A joint's angle sensor reads a disc magnet, 6 mm across and 2.5 high, on the end of a 3 mm steel rod, whose last 1.5 mm is a hexagon 2.5 across. Your part centres the magnet on that rod and holds it there. Take the rod's end face as z = 0, up toward the sensor chip, whose face is at z = 3.4. The magnet's underside belongs at z = 0, wholly above a steel bearing.

That bearing surrounds the rod: 8 mm bore, top at z = -0.3. In it a hollow shaft ends at z = -1.3, with a recess 6.8 mm across down to z = -3.7. Shaft and bearing spin at up to 6,000 rpm, can rise 0.2 mm and must never touch your part, which turns slowly with the rod. Above the bearing there is a 13 mm hole. No load but the magnet's own weight. 400 a year.

The part must not draw the magnet's field away from the chip, so I use 303 stainless, which is practically non-magnetic, and turn it from bar.

A sleeve 6 mm outside and 3.1 in bore goes 2.8 mm down the rod. That passes the hexagon and takes in 1.3 mm of round rod, with 0.05 mm all round for adhesive. In the 6.8 mm recess it keeps 0.4 mm at the side, and at least 0.7 below when the shaft has risen.

The cup is 7.4 mm across, so it clears the 8 mm bearing bore by 0.3 mm all round where its 0.5 mm floor dips in. Its seat is 6.1 mm wide and 1.5 deep. That centres the magnet and leaves its upper 1 mm free toward the chip. The bore runs right through, so the cup is bonded flush with the rod's end, which sets the magnet's height.

The part in CadQuery (millimetres):

```python
"""Magnet cup."""

import cadquery as cq

BOND = 0.05
ROD_D = 3
MAGNET_D = 6
CUP_D, CUP_RIM, CUP_FLOOR, CUP_SLEEVE = 7.4, 1.5, 0.5, (6, 2.8)  # the cup that centres a joint's magnet on the rod's end

CUP_BORE, CUP_SEAT = ROD_D + 2 * BOND, MAGNET_D + 2 * BOND


def make_magnet_cup():
    """Bonded on the encoder rod, flush with its end at z = 0. It holds a solid disc magnet wholly above the steel bearing that surrounds the rod."""
    sleeve = cq.Workplane("XY", origin=(0, 0, -CUP_SLEEVE[1])).circle(CUP_SLEEVE[0] / 2).extrude(CUP_SLEEVE[1])
    cup = cq.Workplane("XY", origin=(0, 0, -CUP_FLOOR)).circle(CUP_D / 2).extrude(CUP_FLOOR + CUP_RIM)
    seat = cq.Workplane("XY").circle(CUP_SEAT / 2).extrude(CUP_RIM)
    bore = cq.Workplane("XY", origin=(0, 0, -CUP_SLEEVE[1])).circle(CUP_BORE / 2).extrude(CUP_SLEEVE[1] + CUP_RIM)
    return cup.union(sleeve).cut(seat).cut(bore)


result = make_magnet_cup()
```
